- Ends the tube that holds a satellite antenna above a patrol robot's roof. The same part serves both ends of the tube.
- Tube: aluminium, 25 mm outside, 19 mm bore, 246 mm long.
- Top: the antenna, 0.33 kg, with a 5/8-11 UNC socket 20 mm deep.
- Bottom: a 16.5 mm hole through 7 mm of roof and backing plate, with a 6 mm high 5/8-11 nut beneath.
- A 5 mm antenna cable runs through the tube and both ends.
- Load: about 1.2 N m at the roof per g of shaking.
- Rain, frost and sun; water must not enter the roof hole.
- 400 a year.

Both ends need the same thread, so one turned piece does for both. I choose 6061 bar, the same metal family as the tube.

The stud is 18 mm long. That suits the antenna's 20 mm socket, and at the roof it passes 7 mm of sheet and the whole 6 mm nut. A 3 mm relief at its root lets the thread run out, so the collar seats flat.

The collar is 32 mm across and 4 mm thick. It covers the tube's end and gives sealant a face round the roof hole. Beyond it an 18.8 mm spigot goes 24 mm into the tube, with 0.1 mm all round for adhesive.

An 8 mm bore passes the cable. The weakest section is the relief, with 2.4 mm of wall, where 1.2 N m gives about 7 MPa.

The model, in build123d:

```python
"""Stalk end. Glued into each end of a stalk; its 5/8-11 stud takes the antenna, or a nut under the shell."""

from build123d import *

STALK_D = 25
STALK_WALL = 3
STALK_THREAD, STALK_COLLAR = 15.875, 4  # 5/8-11 UNC


def profile(outside, inside=(), edge=0.5, rim=None, ends=()):
    """Half the section of a turned piece as (radius, z), from steps (diameter, up to z) that start at z = 0. Its outer corners are chamfered by edge; with rim, those of its largest diameter by that.
    ends: {diameter: (deep, long)} for a step that ends in a chamfer of its own."""
    def stairs(steps):
        return [(d / 2, z) for (d, end), (_, start) in zip(steps, [(0, 0), *steps]) for z in (start, end)]
    corners = [Vector(p) for p in stairs(outside) + stairs(inside or [(0, outside[-1][1])])[::-1]]
    points = []
    for a, b, c in zip(corners[-1:] + corners, corners, corners[1:] + corners[:1]):
        size = min(rim if rim and 2 * b.X == max(outside)[0] else edge, (b - a).length, (c - b).length)
        if 2 * b.X in ends and c.X < b.X:
            deep, long = ends[2 * b.X]
            points += [b - Vector(0, long), b - Vector(deep, 0)]
        elif b.X > 0 and (b - a).cross(c - b).Z > 0 and size >= 0.3:
            points += [b - (b - a).normalized() * size, b + (c - b).normalized() * size]
        else:
            points.append(b)
    return list(dict.fromkeys((round(p.X, 3), round(p.Y, 3)) for p in points))


def half_section(points):
    """A face to revolve about z."""
    return Plane.XZ * Face(Wire.make_polygon(points))


def groove(inner, outer, z, width):
    with BuildSketch(Plane.XZ) as ring:
        with Locations(((inner + outer) / 4, z + width / 2)):
            Rectangle((outer - inner) / 2, width)
    revolve(ring.sketch, Axis.Z, mode=Mode.SUBTRACT)


STALK_STUD, STALK_END_L, STALK_BORE = 18, 46, 8
STALK_END = profile([(STALK_THREAD, STALK_STUD), (32, STALK_STUD + STALK_COLLAR), (STALK_D - 2 * STALK_WALL - 0.2, STALK_END_L)], [(STALK_BORE, STALK_END_L)])
STALK_RELIEF = (12.8, STALK_STUD - 3.15, 3.15)

with BuildPart() as end:
    revolve(half_section(STALK_END), Axis.Z)
    groove(STALK_RELIEF[0], STALK_THREAD + 1, *STALK_RELIEF[1:])

result = end.part
```
